Behind the flap of an optical detector a fixed front wall closes the housing, yet lets a flow cell of 28 × 26 × 26 mm, with tube fittings standing 8 mm out of its front and top, be changed along a line at x = −20, height 46. With the middle of the housing's lower front edge as datum, the wall stands between sills 438 mm apart, on a floor at 1.5 mm with screw holes at x = ±150, 10 mm behind its face, and under a cover at 157.5 mm that it should support. The flap's hinges, 20 mm wide and reaching up to height 8, pass at x = ±197, its magnets pull on the wall at x = ±197, height 129, and a keypad lead needs a 20 mm grommet hole at x = 150, height 25; we need 800 a year.

Magnets must hold on the wall itself, so it is steel: 1.5 mm DC01, laser cut, bent and painted black.

Its section is a C. Flanges 16 mm deep and 340 mm long run along top and bottom; the lower one holds two M3 clinch nuts over the floor's holes, and the upper one lies under the cover. Beyond the flanges the web goes on to 435 mm, which puts plain metal behind both magnets.

The hatch is 80 × 56 mm, centred at x = −20, height 50. The cell with its upper fitting spans heights 33 to 67, so 11 mm stay free above and below, and 26 mm on each side for fingers.

Notches 22 mm wide and up to height 11.5 clear the hinges by 1 mm on each side and 3.5 mm above.

CAD program (OpenSCAD, mm):

```openscad
// Optics bulkhead.

$fn = 96;

OPTICS = [444, 159];  // width, height
SHEET = 1.5;
RETURN = 16;
CLINCH_HOLE = 4.2;
GROMMET_HOLE = 20;
HINGE_IN = 6.5;
HINGE_W = 20;
FLAP_HINGES_X = 197;
SILL = 25;
BULKHEAD_SCREWS_X = 150;
OPTICS_HATCH = [-20, 50, 80, 56];  // x, z, width, height

half = OPTICS[0] / 2 - 3 * SHEET;
high = OPTICS[1] - SHEET;
eps = 0.1;

module rounded_rectangle(size, radius) {
    offset(r = radius) offset(delta = -radius) square(size, center = true);
}

// A channel folded with an inner radius of SHEET, open toward +y.
module folded(length) {
    rotate([90, 0, 90])
        linear_extrude(length, center = true)
            intersection() {
                translate([0, SHEET]) square([RETURN, high - SHEET]);
                difference() {
                    offset(r = 2 * SHEET) offset(delta = -2 * SHEET) blank();
                    offset(r = SHEET) offset(delta = -2 * SHEET) blank();
                }
            }
}

module blank() {
    translate([0, SHEET]) square([2 * RETURN, high - SHEET]);
}

// Cuts an outline, drawn in x and z, through the upright sheet.
module pierce(x, z) {
    translate([x, SHEET + eps, z])
        rotate([90, 0, 0])
            linear_extrude(SHEET + 2 * eps) children();
}

difference() {
    union() {
        folded(2 * (BULKHEAD_SCREWS_X + 20));
        translate([-half, 0, 4 * SHEET])
            cube([2 * half, SHEET, high - 7 * SHEET]);
    }

    // hinge gaps
    for (x = [-FLAP_HINGES_X, FLAP_HINGES_X])
        pierce(x, 0) rounded_rectangle([HINGE_W + 2, 2 * HINGE_IN + 10], 2);

    // nut holes
    for (x = [-BULKHEAD_SCREWS_X, BULKHEAD_SCREWS_X])
        translate([x, RETURN - 6, SHEET - eps])
            cylinder(d = CLINCH_HOLE, h = SHEET + 2 * eps);

    // hatch
    pierce(OPTICS_HATCH[0], OPTICS_HATCH[1])
        rounded_rectangle([OPTICS_HATCH[2], OPTICS_HATCH[3]], 4);

    // grommet hole
    pierce(BULKHEAD_SCREWS_X, SILL) circle(d = GROMMET_HOLE);
}
```
